We need the front end of a servo motor: it bolts to the gearbox, carries the front bearing and closes the stator. Stations are mm behind the mounting face.

- Gearbox: IEC FF215, 192 square, spigot 180 j6 and 4 high, four M12 at 45° on a 215 circle, heads behind the flange.
- Shaft seal 47 x 7, from -1 to 6; the shaft is 32 there.
- Bearing 72 x 17, from 13 to 30, with a 3 mm wave spring before it.
- Stator: seam at 38, round sheets of 184 entering 2 mm; body 192 square with corners notched to 127 flats.
- Four M10 tie screws at 59° on a 202 circle, reaching 22; a 5 mm pin at (91, 58.5), reaching 29.75.
- Winding head: radii 62 to 86, forward to 11.7.

Loads are 55 N m and 880 N on the bearing. Gear oil in front, IP65 outside, 12,000 a year.

The shield has to hold bearing, stator and gearbox spigot on one axis, round a deep room for the winding. At 12,000 a year that is a die casting in A380, turned only at its seats.

The 184 mm H7 register is 3 mm deep for 2 mm of sheets, so the seam face seats first. It is bored from the same side as the bearing seat. Spigot and seal bore are turned from the front.

The floor is 4.5 mm thick, dished between spigot and hub. Eight 4 mm ribs carry the 880 N from the hub outward; they drop to station 8.5 under the winding head, 3.2 mm clear of it.

The flange is 12 mm thick. The notch walls stand 12.5 mm from the bolt centres, for the 9 mm radius of an M12 socket head. The flange does not bear the full 40 kN of an M12 8.8 under a bare head: on the rim of the 14 mm hole that is 40,000 / 100 = 400 MPa, and die-cast A380 takes about 290 under a bolt head. So each bolt goes in on a hardened washer of 20 mm, ISO 7092 in 300 HV, which clears the cove at the wall, and is tightened to no more than 20 kN: 20,000 / 160 = 125 MPa, below the alloy's yield of about 160, where 40 kN would still press with 250. At a friction of 0.1 the four hold 4 x 20,000 x 0.1 x 0.1075 = 860 N m, against 55. Pockets in the mounting face thin the corners but leave a seat round each bolt. The M10 threads are 19 mm deep; the screws use 16.

CAD program (FreeCAD, mm):

```python
"""Front shield."""

import FreeCAD as App
import Part
from FreeCAD import Vector
from math import cos, radians, sin, tan

FRAME = 192
FLANGE_FLAT, FLANGE_T, FLANGE_PARTING_Z = 147, 12, 6
SPIGOT_D, SPIGOT_H = 180, 4  # IEC 60072 FF215, j6
MOUNT_PCD, MOUNT_HOLE_D = 215, 14  # IEC 60072 FF215, for M12 8.8 bolts at no more than 20 kN, on 20 mm hardened washers
BODY_FLAT, NOTCH_R, EDGE_R = 127, 12, 4
FRONT_SEAM_Z = 38
TIE_PCD = 202
TIE_ANGLE = 59
FRONT_BOSS_R = 8.5
DRAFT = 0.6
CORE_DRAFT = 1.5
SHORT_DRAFT = 2.5
STOCK = 0.5
LEAD_IN = 0.5
WALL, RIB_T = 4.5, 4
REGISTER_D, REGISTER_DEPTH = 184, 3  # H7, a transition fit on the end laminations
FRONT_FLOOR_Z = 6.5
EARTH_PIN = (91, 58.5)
EARTH_PIN_D = 5
EARTH_PIN_DEPTH = 10
EARTH_PIN_BOSS_R = 11
EARTH_CORE = (89.4, 59)  # cored hole under that pin's corner of the front shield
FRONT_BEARING, FRONT_BEARING_Z = (35, 72, 17), 13  # 6207
SHAFT_SEAL, SHAFT_SEAL_Z = (32, 47, 7), -1  # DIN 3760
WAVE_H = 3
FRONT_HUB_Z = 31
TIE_TAP = (10, 1.5, 19, 23)
RIB_ANGLE = 22.5
ORIGIN, AXIS = Vector(0, 0, 0), Vector(0, 0, 1)


def polar(r, angle):
    return r * cos(radians(angle)), r * sin(radians(angle))


def circle_of(pcd, count, angle):
    return [polar(pcd / 2, angle + k * 360 / count) for k in range(count)]


def spots_at(spots, z):
    return [Vector(x, y, z) for x, y in spots]


def repeated(shape, count=4, angle=0):
    """Copies of a shape round the axis."""
    return [shape.rotated(ORIGIN, AXIS, angle + k * 360 / count) for k in range(count)]


def rounded(corners, z=0, up=Vector(0, 1, 0)):
    """A closed outline through corners (u, v), or (u, v, radius) where it is rounded."""
    points = [Vector(c[0], 0, z) + up * c[1] for c in corners]
    pieces = []
    for k, corner in enumerate(corners):
        p = points[k]
        if len(corner) == 2:
            pieces.append([p])
            continue
        radius = corner[2]
        back = (points[k - 1] - p).normalize()
        ahead = (points[(k + 1) % len(points)] - p).normalize()
        half = back.getAngle(ahead) / 2
        reach = radius / tan(half)
        middle = (back + ahead).normalize() * (radius / sin(half) - radius)
        pieces.append([p + back * reach, p + middle, p + ahead * reach])
    edges = []
    for k, piece in enumerate(pieces):
        edges.append(Part.LineSegment(pieces[k - 1][-1], piece[0]).toShape())
        if len(piece) == 3:
            edges.append(Part.Arc(*piece).toShape())
    return Part.Wire(edges)


def revolved(*corners, seam=0):
    """A round piece, by the corners (radius, z) of half its section; seam is the angle where its faces close."""
    face = Part.Face(rounded(corners, up=AXIS))
    if seam:
        face = face.rotated(ORIGIN, AXIS, seam)
    return face.revolve(ORIGIN, AXIS, 360)


def four_times(quarter):
    """The corners of a quarter, repeated round the axis."""
    return [(c * x - s * y, s * x + c * y, *r) for c, s in ((1, 0), (0, 1), (-1, 0), (0, -1)) for x, y, *r in quarter]


def inset(corners, depth):
    """Corners, counter-clockwise, moved inward by depth."""
    points, moved = [Vector(c[0], c[1], 0) for c in corners], []
    for k, corner in enumerate(corners):
        before = (points[k] - points[k - 1]).normalize()
        after = (points[(k + 1) % len(points)] - points[k]).normalize()
        p = points[k] + AXIS.cross(before + after) * (depth / (1 + before.dot(after)))
        way = 1 if before.cross(after).z > 0 else -1
        moved.append((p.x, p.y, *[r - depth * way for r in corner[2:]]))
    return moved


def drafted(corners, start, end, angle, blend=0):
    """A prism from z = start to z = end that narrows by angle; blend rounds the edges of its narrow end."""
    narrow = inset(corners, abs(end - start) * tan(radians(angle)))
    prism = Part.makeLoft([rounded(corners, start), rounded(narrow, end)], True, True)
    if blend:
        prism = prism.makeFillet(blend, [e for e in prism.Edges if abs(e.CenterOfMass.z - end) < 0.01])
    return prism


def lobed(side, flat, crease, edge_r, crease_r):
    return four_times([(side, flat, edge_r), (crease, crease, crease_r), (flat, side, edge_r)])


MOUNT_HOLES, TIE_HOLES = circle_of(MOUNT_PCD, 4, 45), circle_of(TIE_PCD, 4, TIE_ANGLE)
TIE_X, TIE_Y = TIE_HOLES[0]
FLANGE_OUTLINE = four_times([(FRAME / 2, FLANGE_FLAT / 2, EDGE_R), (FLANGE_FLAT / 2, FRAME / 2, EDGE_R)])
BODY_OUTLINE = lobed(FRAME / 2, BODY_FLAT / 2, BODY_FLAT / 2, EDGE_R, NOTCH_R)
ROOM_SIDE, ROOM_FLAT = FRAME / 2 - WALL - 0.5, BODY_FLAT / 2 - WALL - 0.5
FLANGE_POCKET = [(75, 57.5, 20), (92.5, 25, 1.6), (92.5, 72.5, 3), (88.5, 76.5, 1.3), (88.5, 70, 7), (78, 59.5, 6)]  # one half


def room_outline(boss_r):
    """The inside of a shield at its open end: an even wall, with a boss for each tie screw, and one corner filled for the earth pin."""
    x, y = TIE_X - boss_r, TIE_Y - boss_r
    corners = four_times([(ROOM_SIDE, ROOM_FLAT, 4), (ROOM_FLAT, ROOM_FLAT, NOTCH_R + 2), (ROOM_FLAT, y, 3), (x, y, boss_r), (x, ROOM_SIDE, 4)])
    return [(ROOM_SIDE, ROOM_FLAT, EARTH_PIN_BOSS_R), *corners[1:]]


def mirrored(corners):
    """The same outline on the other side of the diagonal."""
    return [(y, x, r) for x, y, r in corners[::-1]]


def tapped(tap):
    """Cutter for a blind tapped hole, from z = 0 down."""
    d, pitch, thread, drilled = tap
    core = (d - pitch) / 2
    return revolved((0, 0), (0, -drilled - core * tan(radians(31))), (core, -drilled), (core, -thread), (d / 2, -thread), (d / 2, 0))


def ribs(count, angle, r_in, r_out, floor, *skyline):
    """Drafted radial ribs on a floor; skyline gives their upper edge by (radius, z)."""
    blank = drafted([(r_in, -RIB_T / 2), (r_out, -RIB_T / 2), (r_out, RIB_T / 2), (r_in, RIB_T / 2)],
                    floor - 1, skyline[0][1] + 1, CORE_DRAFT)
    envelope = revolved((r_in, floor - 1), (r_out, floor - 1), *skyline[::-1])
    return [rib.common(envelope) for rib in repeated(blank, count, angle)]


SPRING_SEAT_Z = FRONT_BEARING_Z - WAVE_H
SEAL_STOP_Z = SHAFT_SEAL_Z + SHAFT_SEAL[2]
FRONT_BORE_R = FRONT_BEARING[1] / 2 + 0.01
SEAL_BORE_R = SHAFT_SEAL[1] / 2


def mouth(r, z, way):
    """The lead-in of a bore of radius r that opens at z and runs along way."""
    return [(r + LEAD_IN, z), (r, z + way * LEAD_IN)]


def nose(r, z, way):
    """The lead-in of a spigot of radius r that begins at z and runs along way."""
    return [(r - LEAD_IN, z), (r, z + way * LEAD_IN)]


def register(z, way):
    return [*mouth(REGISTER_D / 2, z, way), (REGISTER_D / 2, z + way * REGISTER_DEPTH)]


FRONT_BEARING_BORE = [*mouth(FRONT_BORE_R, FRONT_HUB_Z, -1), (FRONT_BORE_R, SPRING_SEAT_Z)]
SEAL_BORE = [*mouth(SEAL_BORE_R, SHAFT_SEAL_Z, 1), (SEAL_BORE_R, SEAL_STOP_Z)]
SPIGOT = [*nose(SPIGOT_D / 2, -SPIGOT_H, 1), (SPIGOT_D / 2, 0), (124, 0)]


def bored(contour):
    """What a boring bar takes: all inside the contour."""
    # The seam lies over a rib, clear of the walls that the register cuts
    return revolved((0, contour[0][1]), *contour, (0, contour[-1][1]), seam=RIB_ANGLE)


def turned(contour):
    """What a turning tool takes: all outside the contour, with its nose radius at the shoulder."""
    return revolved(*contour[:-2], (*contour[-2], 0.4), contour[-1], (contour[-1][0], contour[0][1]))


def faced(z, way, r_out=125):
    """The stock on a face at z that looks along way."""
    return revolved((0, z), (r_out, z), (r_out, z + way * 2), (0, z + way * 2))


def notch_blend(radius=2):
    """The cove between the walls of one notch and the flange."""
    wall, end = BODY_FLAT / 2 - 0.1, FRAME / 2 - EDGE_R
    bend = wall + NOTCH_R
    middle = bend - NOTCH_R * cos(radians(45))
    root = Part.Wire([
        Part.LineSegment(Vector(end, wall, FLANGE_T), Vector(bend, wall, FLANGE_T)).toShape(),
        Part.Arc(Vector(bend, wall, FLANGE_T), Vector(middle, middle, FLANGE_T), Vector(wall, bend, FLANGE_T)).toShape(),
        Part.LineSegment(Vector(wall, bend, FLANGE_T), Vector(wall, end, FLANGE_T)).toShape(),
    ])
    y, z = wall + radius, FLANGE_T + radius
    r, size = radius + 0.05, radius + 1
    corners = [Vector(end, y - r, z), Vector(end, y - size, z), Vector(end, y - size, z - size),
               Vector(end, y, z - size), Vector(end, y, z - r)]
    hollow = Part.Arc(corners[-1], Vector(end, y - r * cos(radians(45)), z - r * sin(radians(45))), corners[0]).toShape()
    profile = Part.Wire([*Part.makePolygon(corners).Edges, hollow])
    return root.makePipeShell([profile], True, False)


def front_shield_casting():
    top = FRONT_SEAM_Z + STOCK
    shield = drafted(FLANGE_OUTLINE, FLANGE_PARTING_Z, FLANGE_T, DRAFT, 1.5)
    shield = shield.fuse(drafted(BODY_OUTLINE, FLANGE_PARTING_Z, top, DRAFT)).removeSplitter()
    # Blends from the notches into the flange's corners
    shield = shield.fuse(repeated(notch_blend())).removeSplitter()
    shield = shield.fuse(drafted(FLANGE_OUTLINE, FLANGE_PARTING_Z, -STOCK, SHORT_DRAFT)).removeSplitter()
    # Spigot ring, and the dished face inside it
    shield = shield.fuse(revolved((84, 0), (84, -SPIGOT_H - STOCK), (SPIGOT_D / 2 + 0.4, -SPIGOT_H - STOCK), (SPIGOT_D / 2 + 0.7, 0))).removeSplitter()
    shield = shield.cut(revolved((0, -5), (85.5, -5), (84.5, 2, 2), (30, 2, 1.5), (29, SHAFT_SEAL_Z - STOCK), (0, SHAFT_SEAL_Z - STOCK)))
    shield = shield.fuse(revolved((0, SHAFT_SEAL_Z - STOCK), (29, SHAFT_SEAL_Z - STOCK), (29.4, 0), (0, 0))).removeSplitter()
    # Room for the winding head
    room = drafted(room_outline(FRONT_BOSS_R), top, FRONT_FLOOR_Z, CORE_DRAFT, 1.5)
    room = room.cut(revolved((ROOM_SIDE, 5), (115, 5), (115, 9.5), (ROOM_SIDE + 0.5, 9.5)))
    shield = shield.cut(room)
    pocket = drafted(FLANGE_POCKET + mirrored(FLANGE_POCKET), -STOCK, FLANGE_PARTING_Z - 0.5, SHORT_DRAFT + 0.5, 0.8)
    shield = shield.cut(repeated(pocket))
    # Bearing hub and its ribs
    hub = revolved((0, 5), (45, 5), (45, FRONT_FLOOR_Z), (41.6, FRONT_FLOOR_Z, 2), (40.6, FRONT_HUB_Z + STOCK), (0, FRONT_HUB_Z + STOCK), seam=RIB_ANGLE)
    shield = shield.fuse(hub).removeSplitter()
    shield = shield.fuse(ribs(8, RIB_ANGLE, 38, 92, FRONT_FLOOR_Z, (38, 28), (42, 28), (58, 8.5), (92, 8.5))).removeSplitter()  # 3 clear of the winding head
    shield = shield.cut(revolved(
        (0, -5), (SEAL_BORE_R - 0.2, -5), (SEAL_BORE_R - 0.7, SEAL_STOP_Z - STOCK), (20.3, SEAL_STOP_Z - STOCK), (20, FLANGE_PARTING_Z), (20.2, 8), (30.5, 8),
        (31, SPRING_SEAT_Z + STOCK), (FRONT_BORE_R - 0.9, SPRING_SEAT_Z + STOCK), (FRONT_BORE_R - 0.3, FRONT_HUB_Z + 1), (0, FRONT_HUB_Z + 1)))
    # Cored leads for the mounting holes and the tie screws, and the cored hole under the earth pin
    cores = [Part.makeCone(6.2, 6.6, 7, p) for p in spots_at(MOUNT_HOLES, FLANGE_PARTING_Z)]
    cores += [Part.makeCone(6.6, 6.2, 7, p) for p in spots_at(MOUNT_HOLES, FLANGE_PARTING_Z - 7)]
    cores += [Part.makeCone(3.4, 4.05, 28.5, p) for p in spots_at(TIE_HOLES, top - 28.5)]
    cores.append(Part.makeCone(1.9, 1.5, 8, Vector(*EARTH_CORE, FLANGE_PARTING_Z - 1)))
    return shield.cut(cores)


def make_front_shield():
    shield = front_shield_casting()
    shield = shield.cut([faced(FRONT_SEAM_Z, 1), bored(register(FRONT_SEAM_Z, -1)), faced(FRONT_HUB_Z, 1, r_out=44), bored(FRONT_BEARING_BORE),
                         faced(-SPIGOT_H, -1), turned(SPIGOT), faced(SHAFT_SEAL_Z, -1, r_out=32), bored(SEAL_BORE)])
    holes = [Part.makeCylinder(MOUNT_HOLE_D / 2, FLANGE_T + 1, p) for p in spots_at(MOUNT_HOLES, 0)]
    holes += [tapped(TIE_TAP).translated(p) for p in spots_at(TIE_HOLES, FRONT_SEAM_Z)]
    holes.append(drilled(EARTH_PIN_D, EARTH_PIN_DEPTH).translated(Vector(*EARTH_PIN, FRONT_SEAM_Z)))
    return shield.cut(holes).removeSplitter()


def drilled(d, depth):
    """Cutter for a drilled hole with its point, from z = 0 down."""
    return revolved((0, 0), (0, -depth - d / 2 * tan(radians(31))), (d / 2, -depth), (d / 2, 0))


result = make_front_shield()
Part.show(result)
```
